The top link of a robot's folding mast joins a hinge to the head. It is split along its middle plane; design the left half, 100 a year.

- The centre line is an arc of 362 mm radius and 32°, starting at the hinge axis and curving forward.
- Hinge: the tongue is 18 mm thick over both halves, for 38 mm friction washers with a 25.6 mm bore, and holds a bonded 15 mm bush. The fork's discs beside it have a 31 mm radius. The link folds 120° forward; upright, a radial face of the tongue, 26 to 31 mm from the axis and 56° below straight back, stops it on the fork.
- Head end: square to the arc; a socket of 44.9 x 32.5 mm with 10 mm corners. Four M4 screws, 26 mm apart fore and aft and 16 across, two in each half.
- The right half has 5 mm pegs, 3 mm high, 36 and 172 mm along the arc and 15 mm forward of it, and screw holes at 70 and 160 mm for 3.5 x 16 mm tapping screws, whose heads sit 7 mm from the split. Positions may scatter by 0.5 mm. The halves are bonded as well as screwed.
- An 8 mm cross sleeve passes at 50 mm.
- A 3.2 mm cable with plugs already fitted runs inside and must not be pulled at the head.
- 40 N in any direction, 260 mm from the hinge.

The plugs can't be threaded through, so this half is an open trough into which the cable is laid. Sintered nylon forms the curve, ribs and sockets without a tool, and is then smoothed and painted.

Closed, the link is a 44 x 32 mm box with 3 mm walls. The load of 40 N x 260 mm = 10.4 N m gives about 7 MPa in the tongue beside the bush, far below nylon's strength.

One peg gets a round 6 mm socket. The other gets a slot 5.3 mm wide and 3 mm longer, pointing at the first, so scatter between the pegs doesn't stop the halves closing. Nor does scatter between the bush and the first peg: the bush has 0.1 mm of play all round in each half and the peg 0.5 mm, together 0.7 mm where 0.5 mm is needed. A 5.3 mm socket would leave only 0.35 mm. Bush and slot place the halves. The screws too need 0.5 mm of play all round, and 3.8 mm holes would give them 0.15 mm; so the right half's designer is asked for 4.5 mm holes, and for wells of 8 mm, not 7.2 mm, for the heads. The cross sleeve passes its two 8.2 mm bores only while they are within 0.2 mm of each other, so they are drilled through together at 8.2 mm once the halves are bonded. Pillars of 11.5 mm hold 2.8 mm pilot holes for tapping screws.

A 4.4 mm groove leads the cable round the hinge. A rib at 160 mm grips it, so that a pull at the hinge doesn't reach the head. Its notch is as wide as the cable, 3.2 mm, but only 2.6 mm deep, so the right half's flat rib squeezes the cable by 0.6 mm; a notch 3.2 mm deep wouldn't grip. Two 5 mm holes in the end face take melted-in M4 inserts.

CAD program (CadQuery, mm):

```python
"""Neck link left, drawn lying down: the origin is on the hinge axis in the split plane, x points to the rear, y along the link, z to the left."""

from math import cos, degrees, radians, sin
import cadquery as cq

INSERT_D = 5
INSERT_L = 8
NECK = (362, 32)  # radius, angle
NECK_LINK = (44, 32)
LINK_R = 10
NECK_WALL = 3
NECK_SLEEVE_AT = 50
SLEEVE_D = 8
NECK_SCREWS = (160, 70)  # the cable is gripped beside the first
NECK_KEYS = [(36, -15), (172, -15)]
KEY_D = 5
KEY_H = 3
KEY_SLIDE = 3  # a link's first key sits in a round socket, its second in a slot that points at the first and is so much longer than wide
SOCKET_PLAY = 1  # the first key is loose in its socket: bush and slot place the halves
NECK_ROOM = (33, 186)
RIB_T, PILLAR_D = 4, 11.5
DISC_R = 31
DISC_HALF = 21
NECK_TONGUE_R = 26
NECK_STOP = -56
MAST_CABLE, CABLE_WAY, CABLE_R, CABLE_LANE = 3.2, 4.4, 14, 9.6  # two cores of 0.14 mm2 and four of 0.05
CABLE_SQUEEZE = 0.6  # the rib's notch is so much shallower than the cable
TONGUE = 9
WASHER_T = 0.5
CHEEK = TONGUE + WASHER_T
BUSH_D, BOND_GAP, BUTTON_WELL = 15, 0.2, 25.6
NECK_BOLTS = (16, 26)

LENGTH = NECK[0] * radians(NECK[1])


def along(run, x=0):
    """A workplane in the split plane, so far along the link's centre line from its hinge."""
    r, a = NECK[0], run / NECK[0]
    origin = ((r + x) * cos(a) - r, (r + x) * sin(a), 0)
    return cq.Workplane(cq.Plane(origin, (cos(a), sin(a), 0), (0, 0, 1)))


def rod(d, z0, z1):
    """A round boss or hole on the hinge axis between two heights."""
    return cq.Workplane("XY", origin=(0, 0, z0)).circle(d / 2).extrude(z1 - z0)


def polar(r, angle):
    return r * cos(radians(angle)), r * sin(radians(angle))


def sector(r0, r1, a0, a1, centre=(0, 0, 0)):
    middle = (a0 + a1) / 2
    return (
        cq.Workplane("XY", origin=centre)
        .moveTo(*polar(r0, a0))
        .lineTo(*polar(r1, a0))
        .threePointArc(polar(r1, middle), polar(r1, a1))
        .lineTo(*polar(r0, a1))
        .threePointArc(polar(r0, middle), polar(r0, a0))
        .close()
    )


def half_section(w, h, r):
    """The left half of a rounded section."""
    return cq.Sketch().push([(0, h / 4)]).rect(w, h / 2).reset().vertices(">Y").fillet(r)


def bar(w, h, r, start, end):
    """A rounded section swung along the link's arc."""
    return (
        cq.Workplane("XZ")
        .placeSketch(half_section(w, h, r))
        .revolve(degrees((end - start) / NECK[0]), (-NECK[0], 0, 0), (-NECK[0], 1, 0))
        .rotate((-NECK[0], 0, 0), (-NECK[0], 0, 1), degrees(start / NECK[0]))
    )


# the link with its tongue, and a spigot for the friction washer
form = (
    bar(*NECK_LINK, LINK_R, 0, LENGTH)
    .union(rod(2 * NECK_TONGUE_R, 0, TONGUE))
    .union(sector(1, DISC_R, NECK_STOP, 70).extrude(TONGUE))
    .cut(rod(2 * DISC_R + 1, TONGUE, DISC_HALF))
    .union(rod(BUTTON_WELL - 0.3, TONGUE, TONGUE + WASHER_T / 2))
)

# the room inside, and the rib that grips the cable
core = (
    bar(NECK_LINK[0] - 2 * NECK_WALL, NECK_LINK[1] - 2 * NECK_WALL, LINK_R - NECK_WALL, *NECK_ROOM)
    .cut(rod(2 * (DISC_R + NECK_WALL) + 1, 0, NECK_LINK[1] / 2))
    .cut(along(NECK_SCREWS[0]).rect(2 * DISC_R, RIB_T).extrude(DISC_HALF))
    .union(
        along(NECK_SCREWS[0])
        .center(CABLE_LANE, 0)
        .rect(MAST_CABLE, 2 * RIB_T)
        .extrude(MAST_CABLE - CABLE_SQUEEZE)
    )
)

# a pillar at each screw
for run in NECK_SCREWS:
    core = core.cut(along(run).circle(PILLAR_D / 2).extrude(DISC_HALF))
    core = core.union(along(run).circle(2.8 / 2).extrude(11))

# a pillar at each key
socket, far = [along(run, x).plane.origin for run, x in NECK_KEYS]
slot = cq.Plane(far, socket - far, (0, 0, 1))
core = (
    core.cut(cq.Workplane("XY", origin=socket.toTuple()).circle((KEY_D + 6) / 2).extrude(DISC_HALF))
    .union(cq.Workplane("XY", origin=socket.toTuple()).circle((KEY_D + SOCKET_PLAY) / 2).extrude(KEY_H + 0.4))
    .cut(cq.Workplane(slot).slot2D(KEY_SLIDE + KEY_D + 6, KEY_D + 6).extrude(DISC_HALF))
    .union(cq.Workplane(slot).slot2D(KEY_SLIDE + KEY_D + 0.3, KEY_D + 0.3).extrude(KEY_H + 0.4))
)

core = core.cut(
    along(NECK_SLEEVE_AT).circle(SLEEVE_D / 2 + NECK_WALL).extrude(NECK_LINK[1] / 2)
).union(
    along(NECK_SLEEVE_AT).circle((SLEEVE_D + 0.2) / 2).extrude(NECK_LINK[1] / 2)
)  # drilled through both halves once they are bonded

# the bush's bore, and the cable's groove round a hub that leads the clamp's force evenly from one half to the other
hub = CABLE_R - CABLE_WAY / 2
lane = NECK[0] + CABLE_LANE + 1.6
core = (
    core.union(rod(BUSH_D + BOND_GAP, 0, CHEEK))
    .union(sector(hub, hub + CABLE_WAY, -70, 45).extrude(CABLE_WAY))
    .union(sector(hub, NECK_TONGUE_R + 0.2, -200, NECK_STOP + 18).extrude(CABLE_WAY))
    .union(
        sector(
            lane - CABLE_WAY,
            lane + CABLE_WAY,
            degrees(7 / NECK[0]),
            degrees((NECK_ROOM[0] + 3) / NECK[0]),
            centre=(-NECK[0], 0, 0),
        ).extrude(CABLE_WAY)
    )
)

# the cable's way out at the top, between the bolts' inserts
end = along(LENGTH).plane
top = cq.Plane(end.origin, end.xDir, end.yDir * -1)
core = core.union(
    cq.Workplane(top)
    .workplane(offset=-1)
    .placeSketch(half_section(17, 24, 3))
    .extrude(LENGTH - NECK_ROOM[1] + 3)
).union(
    cq.Workplane(top)
    .pushPoints([(x * NECK_BOLTS[1] / 2, NECK_BOLTS[0] / 2) for x in (-1, 1)])
    .circle(INSERT_D / 2)
    .extrude(INSERT_L + 2)
)

result = form.cut(core)
```
